Below the last blades of a turbomolecular pump the gas is too dense for more blades to help. A fixed part round the rotor's smooth skirt must carry the gas on down, against a foreline at up to 250 Pa. Heights are from the base's mounting face.

- Skirt: 156 mm across, lower end at -20 mm, clockwise from above at 32,500 rpm. It grows 0.2 mm in radius at speed, and a little more with heat.
- Base: 184 mm bore, with an exhaust channel whose floor is at -35 mm; six M5 threads on a 196 mm circle.
- Lowest rotor blades: 210 mm across, from +45 to +51 mm. They need a wall 1 mm from their tips.
- First fixed blade ring: rests at +52.5 mm on a seat 212 to 220 mm across. A lip of 220.1 mm bore reaches 1.7 mm below the seat.
- Casing: 226 mm bore.
- Chlorine and fluorine exhaust that settles on cold surfaces; the base is held at 60 to 80 °C.
- 400 a year.

The skirt can pump by friction if the wall facing it has helical grooves. Eight run down 60 mm of height with a 160 mm lead, falling in the direction the skirt turns. They narrow from 4.3 mm deep at the top to 1.3 mm at the bottom, as the gas is compressed, and are open at both ends. The stage should hold about 400 Pa without flow, which is to be tested.

The lands stand 0.7 mm from the cold skirt. Growth at speed and heat leave about 0.45 mm, so there is little room for deposits. Aluminium 6061 carries the base's heat to the grooves, and nickel plating resists the exhaust. The part is turned, then the grooves are milled.

Above the grooves the bore opens to 212 mm as the wall round the lowest blades, and its top edge seats the first blade ring. The six screw heads are sunk 10 mm. Standing on the ledge, a 5 mm head would touch those blades.

CAD program (FreeCAD, mm):

```python
"""Drag stator. Zero height here is 12 mm below the base's mounting face."""

import FreeCAD as App
import Part
from FreeCAD import Vector
from math import cos, radians, sin

DRAG_SCREWS = dict(m=5, r=98, n=6, start=0)
CLEAR = {3: 3.7, 4: 4.5, 5: 5.5, 6: 6.6, 8: 9, 10: 11}
SPIGOT_H = 12
CHANNEL_R = 92
BORE_R = 113
SHROUD_R = 106
ROW_GAP = 1.5
RIM_R = 110
NEST = 2
LOW_ROW = dict(h=6, hub=78)
SKIRT_H = 57
SKIRT_DROP = 8
STATOR_Z = SKIRT_H + LOW_ROW["h"] + ROW_GAP
DRAG_H, DRAG_STARTS, DRAG_LEAD, DRAG_LAND, DRAG_ROOTS, DRAG_SCREW_Z, DRAG_SINK_D = 52, 8, 160, 18, (80, 83), 42, 9.5
DRAG_GAP = 0.7  # 0.45 at speed, when the stage holds 4 mbar
DRAG = [(DRAG_ROOTS[0], -SKIRT_DROP), (CHANNEL_R - 0.05, -SKIRT_DROP, 0.5), (CHANNEL_R - 0.05, SPIGOT_H), (BORE_R - 0.1, SPIGOT_H, 0.5),
        (BORE_R - 0.1, STATOR_Z - NEST), (RIM_R, STATOR_Z - NEST), (RIM_R, STATOR_Z, 0.3),
        (SHROUD_R, STATOR_Z), (SHROUD_R, DRAG_H), (DRAG_ROOTS[1], DRAG_H)]


def corners(profile):
    """A half section's points, with its chamfers cut."""
    points = []
    for before, (r, z, *edge), after in zip(profile[-1:] + profile, profile, profile[1:] + profile[:1]):
        here = Vector(r, 0, z)
        points += [here + (Vector(p[0], 0, p[1]) - here).normalize() * edge[0] for p in (before, after)] if edge else [here]
    return points


def section(profile):
    points = corners(profile)
    return Part.Face(Part.makePolygon(points + points[:1]))


def polar(r, angle, z=0):
    return Vector(r * cos(radians(angle)), r * sin(radians(angle)), z)


def circle(screws, z=0):
    return [polar(screws["r"], screws["start"] + k * 360 / screws["n"], z) for k in range(screws["n"])]


root, length = LOW_ROW["hub"] + DRAG_GAP, DRAG_H + SKIRT_DROP
bottom = Vector(0, 0, -SKIRT_DROP)
land = [polar(r, a * DRAG_LAND / 2, -SKIRT_DROP)
        for r, a in ((root - 1, -1), (CHANNEL_R - 1, -1), (CHANNEL_R - 1, 1), (root - 1, 1))]
spine = Part.Wire(Part.makeLine(bottom, Vector(0, 0, DRAG_H)))
helix = Part.makeHelix(DRAG_LEAD, length, 1)
helix.translate(bottom)
sweep = Part.BRepOffsetAPI.MakePipeShell(spine)
sweep.setAuxiliarySpine(helix, True, 0)
sweep.add(Part.makePolygon(land + land[:1]))
sweep.build()
sweep.makeSolid()
rib = sweep.shape()

part = section(DRAG).revolve(Vector(0, 0, 0), Vector(0, 0, 1), 360)
ribs = [rib.rotated(Vector(0, 0, 0), Vector(0, 0, 1), k * 360 / DRAG_STARTS) for k in range(DRAG_STARTS)]
part = part.multiFuse(ribs).removeSplitter()
part = part.cut(Part.makeCylinder(root, length + 2, Vector(0, 0, -SKIRT_DROP - 1)))

holes = [Part.makeCylinder(CLEAR[DRAG_SCREWS["m"]] / 2, DRAG_H - SPIGOT_H, p) for p in circle(DRAG_SCREWS, SPIGOT_H - 1)]
holes += [Part.makeCylinder(DRAG_SINK_D / 2, DRAG_H - DRAG_SCREW_Z + 1, p) for p in circle(DRAG_SCREWS, DRAG_SCREW_Z)]
part = part.cut(holes[0].multiFuse(holes[1:]))

result = part.removeSplitter()
Part.show(result)
```
